- Frame of a prosthetic finger's middle segment, hidden in a nylon sleeve. 950 N may hang on that sleeve once.
- Datum: middle joint pin; x palmward, z tipward, mm.
- Three 3 mm pins: the joint at (0, 0), a driving link at (-4.1, -10.6), the fingertip at (4.1, 18). The parts on them are 5 wide. At the joint the end has 2.7 radius, at the driving link 2.8.
- Sleeve: room 8.7 wide. It slides on at 10° to the palm and bears on a straight edge 3.9 palmward of the joint. An M2 set screw presses on the back at (-5.5, -4.0).
- At straight, a flat tail must rest on a pawl, on a line through (-5.5, -16.1) leaning 42° palmward; it also resets that pawl.
- Sweat, rinsing. Yearly number: 600.

Three parts, each 5 mm wide, turn in this link, so it is two cheeks with a 5.2 mm gap. At 8.4 mm overall each cheek is 1.6 mm thick and the sleeve still slides over. 7075-T6 keeps a moving part light; it is milled from solid and anodised.

The cheeks are rounded 3.9 mm about the joint and 3 mm about the fingertip pin. The tangent between the two is the straight edge at 10° that carries the sleeve.

A web joins the cheeks between the driving link's eye and the joint. Its hollow face clears the joint's 2.7 mm end by 0.27 mm.

The tail ends in a flat at 42°, so at straight it rests on a face and not on a corner. A drilled dimple, 2.1 mm wide, takes the set screw's point and draws the sleeve home. The bores are 0.03 mm over the pins, which are bonded, since thin eyes take no press.

The part in CadQuery (millimetres):

```python
"""Middle link. The origin is the finger's knuckle pin, so the brief's datum, the middle joint pin B3, lies at x -1.5, z 43; the axes run the same way. The fairing is the nylon sleeve."""

import math
import cadquery as cq


def out(point, lean, distance):
    """The point that lies so far from another at that lean."""
    return point[0] + distance * math.sin(math.radians(lean)), point[1] + distance * math.cos(math.radians(lean))


def lean_of(a, b):
    return math.degrees(math.atan2(b[0] - a[0], b[1] - a[1]))


def eye(centre, radius):
    """A node of an outline that wraps round a circle; a plain node (x, z, r) is a corner rounded to r."""
    return *centre, radius, True


A2 = (-5.6, 32.4)
B3 = (-1.5, 43)
T = (2.6, 61)
BIG_PIN = 3
RUN = 0.03
LEAD_IN = 0.15
GAP_W = 5.2
DOG_BACK = (-7, 26.9)
DOG_LEAN = 42
MIDDLE_W, MIDDLE_R = 8.4, 3.9
TAIL = [(*out(DOG_BACK, DOG_LEAN, -1), 0.5), (*out(DOG_BACK, DOG_LEAN, 5.3), 3)]  # this face resets the pawl, and lies flat on its dogs when the finger is straight
MIDDLE_BACK = [(-4.4, 50, 20), (-8.6, 32.2, 3)]
MIDDLE = [*TAIL, eye(B3, MIDDLE_R), eye(T, 3), *MIDDLE_BACK]
BACK_LEAN = lean_of(MIDDLE_BACK[1], MIDDLE_BACK[0])
WEB_PALM, WEB_FROM, WEB_TO, WEB_ARC, WEB_ARC_R = -2.2, 35.6, 41.8, (5.9, 49), 12.5
FAIRING_SCREW_AT = 7
DIMPLE_D, DIMPLE_DEPTH, DRILL_POINT = 2.1, 0.63, 118  # the screw bears in it, and so draws the fairing up against the cheeks


def outline(nodes):
    """A closed wire of lines and tangent arcs, counter-clockwise through corners and round eyes."""
    wrap = lambda node: node[2] if len(node) > 3 else 0
    lines = []
    for a, b in zip(nodes, nodes[1:] + nodes[:1]):
        side = lean_of(a, b) + math.degrees(math.acos((wrap(a) - wrap(b)) / math.dist(a[:2], b[:2])))
        lines.append([cq.Vector(*out(a, side, wrap(a))), cq.Vector(*out(b, side, wrap(b)))])
    ways = [(b - a).normalized() for a, b in lines]
    for k, node in enumerate(nodes):
        setback = (node[2] - wrap(node)) * math.tan(ways[k - 1].getAngle(ways[k]) / 2)
        lines[k - 1][1] -= ways[k - 1] * setback
        lines[k][0] += ways[k] * setback
    wire = cq.Workplane("XZ").moveTo(lines[-1][0].x, lines[-1][0].y)
    for k in range(len(nodes)):
        end = lines[k - 1][1]
        wire = wire.lineTo(end.x, end.y).tangentArcPoint(lines[k][0], relative=False)
    return wire.close()


def bore(point, diameter, width):
    """A pin hole across a link of that width, with a lead-in at each mouth."""
    radius, end = diameter / 2, width / 2 - LEAD_IN
    half = [(end + 0.6, 0), (end + 0.6, radius + 0.6), (end, radius)]
    return (
        cq.Workplane("YZ", origin=(point[0], 0, point[1]))
        .polyline(half + [(-y, z) for y, z in reversed(half)])
        .close()
        .revolve(360, (0, 0), (1, 0))
    )


def fairing_screw_place(height):
    """A point on the fairing screw's axis, so high over the middle link's back."""
    return out(out(MIDDLE_BACK[1], BACK_LEAN, FAIRING_SCREW_AT), BACK_LEAN - 90, height)


def middle_web():
    """What joins the middle link's cheeks: it lies between the driving link's eye and the joint."""
    block = (
        cq.Workplane("XZ")
        .polyline([(-10, WEB_FROM), (WEB_PALM, WEB_FROM), (WEB_PALM, WEB_TO), (-10, WEB_TO)])
        .close()
        .extrude(GAP_W / 2, both=True)
    )
    return block.cut(cq.Workplane("XZ").center(*WEB_ARC).circle(WEB_ARC_R).extrude(GAP_W, both=True))


def dimple():
    """The drilled seat of the fairing screw."""
    radius = DIMPLE_D / 2
    tip = radius / math.tan(math.radians(DRILL_POINT / 2))
    x, z = fairing_screw_place(-DIMPLE_DEPTH)
    return (
        cq.Workplane("XZ")
        .polyline([(0, -tip), (radius, 0), (radius, 1), (0, 1)])
        .close()
        .revolve(360, (0, 0), (0, 1))
        .rotate((0, 0, 0), (0, 1, 0), BACK_LEAN - 90)
        .translate((x, 0, z))
    )


MIDDLE_HOLES = [(point, BIG_PIN + RUN, MIDDLE_W) for point in (A2, B3, T)]

gap = cq.Workplane("XY").box(40, GAP_W, 80).translate((B3[0], 0, B3[1])).cut(middle_web())

link = outline(MIDDLE).extrude(MIDDLE_W / 2, both=True).cut(gap).cut(dimple())
for hole in MIDDLE_HOLES:
    link = link.cut(bore(*hole))

result = link
```
